Water jets and oil mist must not enter where an encoder cable leaves a motor. One part has to seal both the cable and the joint under its plastic outlet. Origin: middle of the outlet's rear edge, on the metal seat; x forward, y across.

- Outlet outline 18.5 (x) × 24 mm, front corners cut off by 6.5. Its rim stops 0.8 above the seat.
- Screw posts with feet 4.4 across, at (3.5, 7.5) and (11.6, -7.5).
- Plug 2.6 (x) × 7 at (4.8, -1.7) passes through to the motor.
- Cable 6 mm across leaves over the cut corner at (15.25, 8.75), heading 45°, its axis 7.6 high.
- The outlet's opening there is an upright arch 7.8 wide, round on top, with flanks that spread 3° downward. A rib stands 3.5 behind its outer face.
- The part is threaded on the cable before the plug is fitted.
- Annual quantity 30,000.

Joint and cable meet at the outlet's corner, so two separate seals would leave a leak between them. This is one moulding in oil-resistant NBR: a flat gasket with a grommet standing on it.

The gasket follows the outlet's outline and is 1 mm thick. The 0.8 mm gap squeezes it by a fifth. It has 4.5 mm holes for the posts' feet and a 3.6 × 8 mm window that clears the plug by 0.5 mm all round.

The grommet is an upright arch, 8.2 mm wide, round on top about the cable. The outlet's 7.8 mm arch presses it by 0.2 mm each side, and so closes it on the cable, whose hole is 6 mm. Its flanks spread 3° toward the gasket, so the outlet wedges it tight as it comes down. It ends 3.5 mm behind the outlet's face, against the rib.

A compression mould forms it, with one side core for the cable's hole.

CAD program (build123d, mm):

```python
"""Encoder seal."""

from math import cos, radians, sin, sqrt, tan
from build123d import *

SHUT_OFF = 3  # slope of the grommet's flanks, the same as in the outlet's arch
BOARD_PLUG_AT = 172.2
BOARD_PLUG_OFFSET = 1.7
SEAL_T = 1
SCREW_OFFSET = 7.5
POST_FOOT = 4.4  # leaves a band of seal outside each screw
GROMMET_WALL, GROMMET_L = 1.1, 3.5
SMALL_OUTLET_AT = 177
SMALL_OUTLET_L = 18.5
SMALL_OUTLET_W = 24
SMALL_OUTLET_CUT = 6.5
SMALL_SCREWS = ((3.5, SCREW_OFFSET), (11.6, -SCREW_OFFSET))
ENCODER_CABLE, ENCODER_CABLE_H = 6, 7.6
BOARD_PLUG = (7, 2.6, 12, 4)


def lean(depth, angle):
    return depth * tan(radians(angle))


def polar(radius, angle):
    return radius * cos(radians(angle)), radius * sin(radians(angle))


def outline(corners, plane=Plane.XY):
    """A face through corners (x, y) or (x, y, radius)."""
    with BuildSketch(plane) as sketch:
        with BuildLine():
            Polyline(*[c[:2] for c in corners], close=True)
        make_face()
        for x, y, radius in (c for c in corners if len(c) == 3):
            fillet(sketch.vertices().sort_by_distance((x, y, 0))[0], radius)
    return sketch.sketch


def discs(centres, d, z=0):
    with BuildSketch(Plane.XY.offset(z)) as sketch:
        with Locations(*centres):
            Circle(d / 2)
    return sketch.sketch


SMALL_MOUTH = Plane((SMALL_OUTLET_L - SMALL_OUTLET_CUT / 2, (SMALL_OUTLET_W - SMALL_OUTLET_CUT) / 2, 0), x_dir=(-1, 1, 0), z_dir=(1, 1, 0))


def arch(d, height, mouth):
    """An upright slot, round on top about height."""
    x, rise = polar(d / 2, SHUT_OFF)
    foot = x + lean(height + rise, SHUT_OFF)
    with BuildSketch(mouth) as sketch:
        add(outline([(-foot, 0), (foot, 0), (x, height + rise), (-x, height + rise)]))
        with Locations((0, height)):
            Circle(d / 2)
    return sketch.sketch


def small_plan(inset, z):
    """The plan of the encoder outlet; x = 0 is its rear face."""
    y, front, cut = SMALL_OUTLET_W / 2 - inset, SMALL_OUTLET_L - inset, SMALL_OUTLET_CUT - inset * (2 - sqrt(2))
    return outline([(inset, -y, 1), (front - cut, -y, 1), (front, cut - y, 1), (front, y - cut, 1), (front - cut, y, 1), (inset, y, 1)], Plane.XY.offset(z))


def outlet_seal(plan, plugs, screws, cable, height, mouth):
    """A flat seal with a window round each plug, and a grommet that fills the outlet's arch and seals the cable."""
    with BuildPart() as seal:
        extrude(plan, SEAL_T, dir=(0, 0, 1))
        with BuildSketch():
            for plug, centre in plugs:
                with Locations(centre):
                    RectangleRounded(plug[1] + 1, plug[0] + 1, 0.8)
            add(discs(screws, POST_FOOT + 0.1))
        extrude(amount=SEAL_T, mode=Mode.SUBTRACT)
        extrude(arch(cable + 2 * GROMMET_WALL, height, mouth.offset(-0.2)), 0.2 - GROMMET_L, mouth.z_dir)
        with BuildSketch(mouth):
            with Locations((0, height)):
                Circle(cable / 2)
        extrude(amount=-GROMMET_L, mode=Mode.SUBTRACT)
    return seal.part


plugs = [(BOARD_PLUG, (SMALL_OUTLET_AT - BOARD_PLUG_AT, -BOARD_PLUG_OFFSET))]

result = outlet_seal(small_plan(0, 0), plugs, SMALL_SCREWS, ENCODER_CABLE, ENCODER_CABLE_H, SMALL_MOUTH)
```
